- Needed: 1,200 a year, for a tracked machine that works in mud, snow and spray.
- Job: hold a rubber track on the ground where it turns up toward the front idler.
- Datum: the roller's axis and mid-plane. The track's inner face passes 54 mm below the axis.
- Two rows of guide horns straddle the roller. They leave 34 mm between them and stand 20 mm high from the track's inner face.
- Bearings: two sealed 6204 (20 × 47 × 14 mm), inner faces 16 mm apart, on a fixed axle.
- Hanger plates: inner faces 28 mm each side of the mid-plane.
- A road wheel of radius 120 mm turns in the same plane, its axis 167 mm behind and 66 mm above.
- Load: 2 kN radial at up to 175 rpm, and side pushes from the horns in turns.

The horns shape this roller. A 28 mm rim leaves 3 mm to each row, and a 62 mm hub leaves 3 mm to the horns' tips, 34 mm from the axis. The radius of 54 mm clears the road wheel by 5.6 mm.

I cast it in ductile iron, which stands knocks from stones. Rim and web are 5 mm thick, with 4 mm fillets at the web. The web lies in the middle, so both sides draw with 2 degrees of draft.

The tread, hub faces and bore are turned. Both bearings enter from one side, against a lip of 42 mm bore, and a circlip groove closes the other end. One through seat of 46.98 mm keeps them in line and grips the outer rings, which turn with the roller. The hub is 52 mm long and runs 2 mm clear of each hanger plate.

CAD program (build123d, mm):

```python
"""Roller."""

import math
from build123d import *

ROLLER_R = 54
RIM_W, RIM_T, WEB_T, WHEEL_HUB_D, WHEEL_HUB_L, WHEEL_DRAFT = 28, 5, 5, 62, 52, 2
BEARING_D = 47
BEARING_W = 14
BEARING_SEAT = BEARING_D - 0.02  # N7, for the ring that turns
AXLE_COLLAR_L = 16
BEARING_OUT = AXLE_COLLAR_L / 2 + BEARING_W
WHEEL_LIP_D = 42
CIRCLIP_GROOVE_D = 49.5
CIRCLIP_GROOVE_W = 1.85


def half_section(points):
    """Half the section of a round piece, from (radius, z) points, to revolve about z."""
    return Face(Wire.make_polygon([(r, 0, z) for r, z in points]))


def wheel_outline(radius, hub_stock=0, rim_stock=0):
    """Half of the cast section, from the axis out; the hub's faces and the tread may carry stock."""
    lean, hub, rim, web = math.tan(math.radians(WHEEL_DRAFT)), WHEEL_HUB_L / 2 + hub_stock, RIM_W / 2, WEB_T / 2
    inside, outside = radius - RIM_T, radius + rim_stock
    upper = [(outside, rim), (inside + (rim - web) * lean, rim), (inside, web), (WHEEL_HUB_D / 2, web), (WHEEL_HUB_D / 2 - (hub - web) * lean, hub), (0, hub)]
    with BuildSketch(Plane.XZ) as outline:
        Polygon(*[(r, -z) for r, z in upper[::-1]], *([(outside + rim * lean, 0)] if rim_stock else []), *upper, align=None)
        fillet([v for v in outline.vertices() if abs(abs(v.Y) - web) < 1e-6], 4)
    return outline.sketch


radius = ROLLER_R

end, seat, groove = WHEEL_HUB_L / 2, BEARING_SEAT / 2, CIRCLIP_GROOVE_D / 2
bore = [(0, -end), (WHEEL_LIP_D / 2, -end), (WHEEL_LIP_D / 2, -BEARING_OUT), (seat, -BEARING_OUT), (seat, BEARING_OUT), (groove, BEARING_OUT),
        (groove, BEARING_OUT + CIRCLIP_GROOVE_W), (seat, BEARING_OUT + CIRCLIP_GROOVE_W), (seat, end - 0.5), (seat + 0.5, end), (0, end)]
with BuildPart() as wheel:
    revolve(wheel_outline(radius), Axis.Z)
    revolve(half_section(bore), Axis.Z, mode=Mode.SUBTRACT)  # both bearings go in from one side

result = wheel.part
```
